A shuttle car runs on a low track, and its stops push the track lengthwise. This part ties the track's beams to the concrete.

The beam's side is a vertical face, 80 mm high, with its middle 210 mm above the floor. There is an M8 thread at that height. The floor takes one M10 anchor for each bracket. The beams already stand on levelling feet, so the bracket carries no weight.

The hardest stop is about 4 kN along the beam. Ten floor fixings share it, which makes 400 N here, acting at the M8 screw. Dry indoor floor, mopped now and then. Four to a machine, 240 a year.

An angle does this with one bend. I use 8 mm S235, 50 mm wide, laser-cut, folded and zinc plated against wet floors.

The upright leg is 238 mm tall and lies flat on the beam, with a 9 mm hole at 210 mm. The foot reaches out 70 mm, with an 11 mm hole 45 mm from the beam.

The push runs along the beam, in the plane of the upright leg, where the 50 mm width resists it. At the bend, 194 mm below the screw, the stress is 400 x 194 / (8 x 50² / 6) = 23 MPa.

The foot sets the thickness. The push also tips the bracket sideways with 400 x 210 = 84,000 Nmm, and one anchor in the middle of the foot has to hold that. Sheet of 4 mm would do for the upright leg, but its foot would twist between bend and anchor to 3 x 84,000 / (50 x 4²) = 315 MPa, and S235 yields in shear at about 135. At 8 mm the same sum gives 79 MPa, and the correction for so thick a strip keeps it under 90. I ask the track's designer for M8 x 20 screws, which reach 12 mm into the beam. The anchor must hold a pull of 84,000 / 25 = 3.4 kN.

The holes are round, so height can vary by only half a millimetre. A shim under the foot makes up a low floor, but nothing makes up a high one, so the track must be levelled from the highest of the four spots. I accept that for a plain part.

The part in build123d (millimetres):

```python
"""Floor bracket. Floor bracket on a track beam's face y = 0; it reaches toward -y and takes an M10 anchor."""

import math
from collections import defaultdict
from build123d import *

UP, DOWN, RIGHT, LEFT, BACK, FRONT = (Vector(v) for v in ((0, 0, 1), (0, 0, -1), (1, 0, 0), (-1, 0, 0), (0, 1, 0), (0, -1, 0)))
CUT = Mode.SUBTRACT


def seat(point, out, x=None):
    """A frame on a face: z points out of the work, the way a screw's head does."""
    return Plane(point, x_dir=x, z_dir=out).location


CLEAR = {3: 3.4, 4: 4.5, 5: 5.5, 6: 6.6, 8: 9, 10: 11, 12: 13.5}  # ISO 273, medium
PROFILE = 80
TRACK_Z = 210
TRACK_TOP = TRACK_Z + PROFILE / 2


def about(width, middle=0):
    return middle - width / 2, middle + width / 2


def disc(d, z0, z1, mode=Mode.ADD):
    with Locations((0, 0, (z0 + z1) / 2)):
        Cylinder(d / 2, abs(z1 - z0), mode=mode)


def bore(places, d, z0, z1, mode=CUT):
    with Locations(*places):
        disc(d, z0, z1, mode)


def clear(places, m, depth):
    bore(places, CLEAR[m], 1, -depth)


def corners(us, vs):
    return [(us[0], vs[0]), (us[1], vs[0]), (us[1], vs[1]), (us[0], vs[1])]


def at_y(y, points):
    return [Vector(x, y, z) for x, z in points]


def at_z(z, points):
    return [Vector(x, y, z) for x, y in points]


def folded(t, inward, *panels):
    """Sheet metal from the sharp outlines of its panels. Where two share an edge they are bent, with one thickness as the
    inside radius. The metal lies on the side of the first panel that inward points to."""
    panels = [[Vector(p) for p in panel] for panel in panels]
    edges = lambda ps: list(zip(ps, ps[1:] + ps[:1]))
    normal = lambda ps: sum((a.cross(b) for a, b in edges(ps)), Vector()).normalized()
    if normal(panels[0]).dot(inward) < 0:
        panels[0].reverse()
    back, bends = defaultdict(float), []
    for j in range(1, len(panels)):
        on_line = lambda a, b, p: (p - a).cross((b - a).normalized()).length < 1e-4
        laps = lambda a, b, c, d: (c - a).dot(b - a) * (d - a).dot(b - a) < 0 or min((c - a).dot(b - a), (d - a).dot(b - a)) < (b - a).length ** 2 and (c + d - a * 2).dot(b - a) > 0
        shared = lambda: next((i, m, n, (b - a).dot(d - c)) for i in range(j) for m, (a, b) in enumerate(edges(panels[i]))
                              for n, (c, d) in enumerate(edges(panels[j])) if on_line(a, b, c) and on_line(a, b, d) and laps(a, b, c, d))
        if shared()[3] > 0:
            panels[j].reverse()
        i, m, n, _ = shared()
        a, b = edges(panels[i])[m]
        angle = -normal(panels[i]).get_signed_angle(normal(panels[j]), b - a)
        back[i, m] = back[j, n] = (2 * t if angle > 0 else t) * math.tan(math.radians(abs(angle)) / 2)
        bends.append((i, m, j, n, angle))
    flats = []
    for i, ps in enumerate(panels):
        lines = [(a + normal(ps).cross((b - a).normalized()) * back[i, m], (b - a).normalized()) for m, (a, b) in enumerate(edges(ps))]
        flats.append([p + u * ((q - p).cross(v).dot(normal(ps)) / u.cross(v).dot(normal(ps))) for (p, u), (q, v) in zip(lines[-1:] + lines, lines)])
        extrude(Face(Wire.make_polygon(flats[i])), amount=t, dir=normal(ps))
    for i, m, j, n, angle in bends:
        (a, b), up = edges(flats[i])[m], normal(panels[i])
        along = (b - a).normalized()
        ends = sorted((p - a).dot(along) for p in (a, b, *edges(flats[j])[n]))
        p, q = a + along * ends[1], a + along * ends[2]
        axis = Axis(p + up * (2 * t if angle > 0 else -t), along * -math.copysign(1, angle))
        revolve(Face(Wire.make_polygon([p, q, q + up * t, p + up * t])), axis, abs(angle))


with BuildPart() as anchor:
    # 8 thick, because a push along the beam twists the foot between bend and anchor
    folded(8, FRONT, at_y(0, corners(about(50), (0, TRACK_TOP - 12))), at_z(0, corners(about(50), (-70, 0))))
    clear([seat((0, -8, TRACK_Z), FRONT)], 8, 8)
    clear([Pos(0, -45, 8)], 10, 8)

result = anchor.part
```
